- Links the steering crank of a small outdoor vehicle to one front wheel's steering arm; two per vehicle, 120 a year.
- Distance between the two ball centres: 313 mm.
- At each end it takes a bought rod end with a male M10 × 1.5 right-hand shank. The shank's tip is 48 from the ball's centre, and its thread is 29 long.
- The steering arm's ball lies 105 behind the kingpin. The wheel's toe must be adjustable in steps of half a degree or finer.
- Load: 1,300 N push or pull, when a wheel at full lock meets a kerb.
- At full lock and full droop, a frame rail comes within 12 mm of the line between the balls.
- Exposed to spray and stones.

The rod only pushes and pulls, so a straight bar with a thread in each end will do. It is hexagonal 6061 bar, 17 mm across flats, sawn to 259 mm, tapped M10 at both ends and anodised with the threads masked. The flats take a spanner while the rod ends are locked.

Buckling doesn't decide the section: π² × 69,000 × 5,020 / 313² gives about 35 kN, against 1.3 kN. The thread does, and 17 mm leaves 3.5 mm of wall around M10 at the flats. Over its corners the bar measures 19.6 mm, which clears the rail by 2.

Each rod end enters 21 mm, about two diameters. Behind its 5 mm jam nut, 3 mm of thread remain for adjustment.

Both threads are right-handed, as the rod ends are. Toe is set by unbolting one rod end and turning it half a turn: 0.75 mm on a 105 mm arm, or 0.4 degrees.

The model, in FreeCAD:

```python
"""Tie rod. Both threads are right-handed: the toe is set by half turns of a rod end, 0.4 degrees each."""

import math

import FreeCAD as App
import Part
from FreeCAD import Vector

WISHBONE_X = 185
WISHBONE_L = 190
STEER_ARM = (45, 105)
CRANK_PIN = (17, 95)
TIE_ROD_AF = 17
ROD_END = (10, 14, 10.5, 28, 19.05, 48, 29)  # SA10: bore, ball width, eye width and diameter, ball, length, thread
THREADS = {3: (0.5, 2.5, 3.4), 4: (0.7, 3.3, 4.5), 5: (0.8, 4.2, 5.5), 6: (1, 5, 6.6), 8: (1.25, 6.8, 9), 10: (1.5, 8.5, 11), 12: (1.75, 10.2, 13), 16: (2, 14, 16.3)}
KINGPIN_X = WISHBONE_X + WISHBONE_L
TIE_L = KINGPIN_X - STEER_ARM[0] - CRANK_PIN[0]


def tapped_hole(m, deep):
    """The room of a blind thread, down from z = 0, with the tap drill's run-out and point."""
    pitch, core, _ = THREADS[m]
    down = Vector(0, 0, -1)
    thread = Part.makeCylinder(m / 2, deep, Vector(0, 0, 0), down)
    run_out = Part.makeCylinder(core / 2, 3 * pitch, Vector(0, 0, -deep), down)
    point = Part.makeCone(core / 2, 0, 0.3 * core, Vector(0, 0, -deep - 3 * pitch), down)
    return thread.multiFuse([run_out, point]).removeSplitter()


TIE_ROD_IN = ROD_END[5] - ROD_END[6] + 8  # from a ball's centre to the rod
TIE_ROD_THREAD = 26
across_flats = TIE_ROD_AF
length = TIE_L - 2 * TIE_ROD_IN
m = ROD_END[0]
deep = TIE_ROD_THREAD

corner_radius = across_flats / 2 / math.cos(math.radians(30))
corners = [
    Vector(corner_radius * math.cos(math.radians(60 * i)), corner_radius * math.sin(math.radians(60 * i)), 0)
    for i in range(6)
]
rod = Part.Face(Part.makePolygon(corners + corners[:1])).extrude(Vector(0, 0, length))

hole = tapped_hole(m, deep)
rod = rod.cut(hole.translated(Vector(0, 0, length)))
rod = rod.cut(hole.rotated(Vector(0, 0, 0), Vector(1, 0, 0), 180))

result = rod.removeSplitter()
Part.show(result)
```
